A signal lamp should be visible from the front and the left of a robot's cart, so it has to stand clear of the front left corner, about 1 m above the floor. The lamp has an M20 stem, a Ø40 mm base and a plug underneath that needs free room. Two M5 threads are available in the cart's front, 27.3 mm in from its left side, at heights of 985 and 1,010 mm. People may catch the lamp with about 100 N. One goes on each cart, 400 a year.

A knock from the front is the load to design for, because it bends a flat plate the weak way. The lamp stands 85 mm outside the cart, 112 mm from the screws: 100 N × 112 mm = 11.2 N m. Across the two screw holes 41 mm of height remains, and at 4.76 mm thickness the stress is 72 MPa, well inside S235.

The piece is one laser-cut blank with one bend. An upright arm, 53 mm high at the screws, runs out past the corner. Its end folds back into a level shelf 44 mm wide, just more than the lamp's base, with a Ø20.5 hole. The shelf lies beside the cart, not in front of it, so it adds little to the cart's depth. Nothing stands under the hole, which leaves the plug free. Powder coating protects it.

The plate stands up to 107 mm outside the cart at hip height, where square corners and sharp cut edges can cut whoever brushes past. So the arm's two corners outside the cart and the shelf's two free ones are rounded to 10 mm, and all cut edges are broken by 0.5 mm before coating; the lamp's base still lies fully on the shelf.

The part in CadQuery (millimetres):

```python
"""Lamp bracket."""

import math
import cadquery as cq

CART_W = 840
SKIN = 1.9
TUBE = 50.8
POST_X = CART_W / 2 - SKIN - TUBE / 2
BRACKET_SCREW_Z = (1010, 985)
LAMP_X, LAMP_Z, LAMP_BACK, LAMP_BRACKET = -505, 1003, 30, 4.76

LAMP_ARM = (LAMP_X - 22, -POST_X + 14, LAMP_Z - 36, LAMP_Z + 17)  # left, right, bottom, top
LAMP_SHELF = (44, 52)
LAMP_ROUND = 10  # the corners that people brush past; all cut edges are broken by 0.5 before coating


def make_lamp_bracket():
    """x = 0 is the cart's middle, with its left toward -x, and z = 0 the floor; y = 0 is the bracket's seat on the cart's front, and the shelf folds back beside the cart."""
    left, right, low, high = LAMP_ARM
    t = LAMP_BRACKET
    root = LAMP_Z - 2 * t
    arm = (
        cq.Workplane("XZ")
        .polyline([(left, low), (right, low), (right, high), (left + LAMP_SHELF[0] + 20, high), (left + LAMP_SHELF[0] + 6, root), (left, root)])
        .close()
        .extrude(t)
        .edges("|Y")
        .filter(lambda e: e.Center().x < -CART_W / 2 and abs(e.Center().z - root) > 1)
        .fillet(LAMP_ROUND)  # outside the cart, but not at the bend
    )
    screws = cq.Workplane("XZ").pushPoints([(-POST_X, z) for z in BRACKET_SCREW_Z]).circle(3).extrude(t)

    mid = math.sqrt(0.5)
    shelf = (
        cq.Workplane("YZ", origin=(left, 0, 0))
        .moveTo(-t, root)
        .threePointArc((t - 2 * t * mid, root + 2 * t * mid), (t, LAMP_Z))
        .lineTo(LAMP_SHELF[1], LAMP_Z)
        .lineTo(LAMP_SHELF[1], LAMP_Z - t)
        .lineTo(t, LAMP_Z - t)
        .threePointArc((t - t * mid, root + t * mid), (0, root))
        .close()
        .extrude(LAMP_SHELF[0])
        .edges("|Z")
        .edges(">Y")
        .fillet(LAMP_ROUND)  # the shelf's free corners
    )
    lamp_hole = cq.Workplane("XY", origin=(LAMP_X, LAMP_BACK, LAMP_Z - t)).circle(20.5 / 2).extrude(t)
    return arm.cut(screws).union(shelf.cut(lamp_hole))


result = make_lamp_bracket()
```
